Walls and back of a router's control cabinet, 310 wide, 410 high, 150 deep with its 1 mm front frame; 60 a year, dusty room, 10 kg filled. It hangs flat on four 5 mm wall screws at x 60 and 250, z 162 and 372. Datum: lower left front corner; x right, y back, z up.

Left wall (y, z): 16 mm sockets at y 45, z 179 to 369, and y 75, z 217 to 369, pitch 38, but 17 mm at (45, 217); 22 mm switches (98, 170), (50, 126), (98, 126); M16 gland (131, 126); M5 earth (133, 172); 80 mm fan (72, 52), screws 71.5 square; 60 mm outlets (116, 302), (116, 368), screws 50 square.

Right wall, M4: (49, 64), (49, 136), (97, 37), (112, 43), (89, 382), (130, 382).

Back: 7.1 mm standoffs at x 42 and 260, z 32, 170, 378. M5 hinge screws through roof and floor: x 279.5, y 7.

Sixty a year doesn't pay for press tools, and nearly every hole lies in a flat wall. So the shell is one blank of 1 mm steel: the laser cuts all openings, four walls are folded up from the back, and the corners are welded. Powder coat follows the welding, with a 12 mm circle round the earth hole masked on both faces, since the coat insulates.

- **Tray, 149 mm deep:** the front frame adds the last millimetre. Back and walls are one sheet, so only four corners need seams. Each has 1 mm of relief at the bend.
- **Hanging:** four keyholes in the back, with an 11.5 mm eye and a 5.5 mm slot rising 12 mm. If only two screws carry, the edge bears 98 / 2 / (5 × 1) = 10 MPa. Nothing stands out behind, so the back lies flat.
- **Openings:** socket holes have 0.2 mm of play and switch holes 0.3. The air openings are 74 and 54 mm, which leaves a 3 mm rim under each filter.
- **Hinge:** 6 mm holes let the M5 screws find the posts.

CAD program (CadQuery, mm):

```python
"""Cabinet shell."""

import cadquery as cq

HOLE = {"M3": 3, "M4": 4, "M5": 5, "clear 3": 3.4, "clear 4": 4.5, "clear 5": 5.5, "axle": 5.1, "eccentric": 8, "sunk 4": 4.5, "sunk 5": 5.5, "driver": 14}
INLET_D = 17
CAB_W, CAB_D, CAB_H, CAB_T, CAB_R = 310, 150, 410, 1, 1
CAB_BAND = 22
DOOR_GAP = 1.5
DOOR_IN = CAB_BAND + DOOR_GAP
RELIEF, SEAM = 1, 0.2           # at the corners of a folded tray
PIVOT_IN = 7
PIVOT = (CAB_W - DOOR_IN - PIVOT_IN, PIVOT_IN)
HINGE_HOLE = 6
SOCKET_D = 16                   # GX16
SOCKETS = [(y, 369 - 38 * k) for y, rows in ((45, 6), (75, 5)) for k in range(rows)]
SOCKET_KINDS = ["Motor"] * 4 + ["Spindle", "Pump"] + ["Switch"] * 4 + ["USB"]      # GX16 of 4, 2 and 3 poles, and H17 for the spindle, so that no plug fits a socket of another kind; those of one kind are alike
SOCKET_SIZES = [INLET_D if kind == "Spindle" else SOCKET_D for kind in SOCKET_KINDS]
BUTTON_D = 22
BUTTONS = {"Stop button": (98, 170), "Start button": (50, 126), "Main switch": (98, 126)}      # in the left wall
FAN_AT = (72, 52)
FAN_W = 80
FAN_HOLES = 71.5
OUTLETS, OUTLET_W, OUTLET_HOLES = [(116, 368), (116, 302)], 60, 50
FILTER_RIM = 3
FAN_SCREWS, OUTLET_SCREWS = ([(y + a * pitch / 2, z + b * pitch / 2) for y, z in middles for a in (-1, 1) for b in (-1, 1)] for middles, pitch in (([FAN_AT], FAN_HOLES), (OUTLETS, OUTLET_HOLES)))
GLAND_AT = (131, 126)
EARTH_AT = (133, 172)
KEYHOLES, KEYHOLE_EYE, KEYHOLE_L = [(x, z) for z in (150, 360) for x in (60, CAB_W - 60)], 11.5, 12
SUPPLY_PLATE_SCREWS, SMALL_SUPPLY_SCREWS = [(49, 64), (49, 136), (97, 37), (112, 43)], [(89, 382), (130, 382)]      # in the right wall
CLINCH_D = 7.1
PANEL_SCREWS = [(x, z) for x in (42, 260) for z in (32, 170, 378)]


def tray(width, height, depth):
    """A sheet with four edges folded up from z = 0, centred on the z axis; its corners are relieved, and are welded on the shell."""
    fold = CAB_T + CAB_R
    box = cq.Workplane("XY")
    for plane, across, along in (("XZ", width, height), ("YZ", height, width)):
        a = across / 2
        channel = (
            cq.Workplane(plane)
            .moveTo(-a, depth)
            .lineTo(-a, fold)
            .tangentArcPoint((-a + fold, 0), relative=False)
            .lineTo(a - fold, 0)
            .tangentArcPoint((a, fold), relative=False)
            .lineTo(a, depth)
            .lineTo(a - CAB_T, depth)
            .lineTo(a - CAB_T, fold)
            .tangentArcPoint((a - fold, CAB_T), relative=False)
            .lineTo(-a + fold, CAB_T)
            .tangentArcPoint((-a + CAB_T, fold), relative=False)
            .lineTo(-a + CAB_T, depth)
            .close()
            .extrude(along / 2 - fold - RELIEF, both=True)
        )
        sides = (
            cq.Workplane(plane)
            .pushPoints([(s * (across - CAB_T) / 2, (depth + fold + RELIEF) / 2) for s in (-1, 1)])
            .rect(CAB_T, depth - fold - RELIEF)
            .extrude(along / 2 - CAB_T - SEAM, both=True)
        )
        box = box.union(channel).union(sides)
    return box


LEFT_HOLES = ([(*p, d + 0.2) for p, d in zip(SOCKETS + [GLAND_AT], SOCKET_SIZES + [SOCKET_D])] + [(*p, BUTTON_D + 0.3) for p in BUTTONS.values()]
              + [(*p, HOLE["clear 4"]) for p in FAN_SCREWS + OUTLET_SCREWS]
              + [(*FAN_AT, FAN_W - 2 * FILTER_RIM), (*EARTH_AT, HOLE["clear 5"])] + [(*p, OUTLET_W - 2 * FILTER_RIM) for p in OUTLETS])
RIGHT_HOLES = [(*p, HOLE["clear 4"]) for p in SUPPLY_PLATE_SCREWS + SMALL_SUPPLY_SCREWS]
BACK_HOLES = [(*p, CLINCH_D) for p in PANEL_SCREWS]


def keyhole():
    """About the eye that passes the screw's head; the slot rises from it."""
    slot_w = HOLE["clear 5"]
    slot = cq.Workplane("XZ").center(0, KEYHOLE_L / 2).slot2D(KEYHOLE_L + slot_w, slot_w, 90).extrude(CAB_T)
    return (
        cq.Workplane("XZ")
        .circle(KEYHOLE_EYE / 2)
        .extrude(CAB_T)
        .union(slot)
        .edges("|Y")
        .edges(cq.selectors.BoxSelector((-slot_w, -2 * CAB_T, 1), (slot_w, CAB_T, KEYHOLE_L / 2)))
        .fillet(1)
    )


folded = tray(CAB_W, CAB_H, CAB_D - CAB_T).rotate((0, 0, 0), (1, 0, 0), 90).translate((CAB_W / 2, CAB_D, CAB_H / 2))
hanger = keyhole()
walls = (("YZ", 0, LEFT_HOLES), ("YZ", CAB_W - CAB_T, RIGHT_HOLES), ("XZ", -CAB_D, BACK_HOLES))

shell = folded
for plane, offset, holes in walls:
    openings = cq.Workplane(plane).workplane(offset=offset)
    for a, b, d in holes:
        openings = openings.moveTo(a, b).circle(d / 2)
    shell = shell.cut(openings.extrude(CAB_T))
for x, z in KEYHOLES:
    shell = shell.cut(hanger.translate((x, CAB_D, z)))
shell = shell.cut(cq.Workplane("XY").center(*PIVOT).circle(HINGE_HOLE / 2).extrude(CAB_H))

result = shell
```
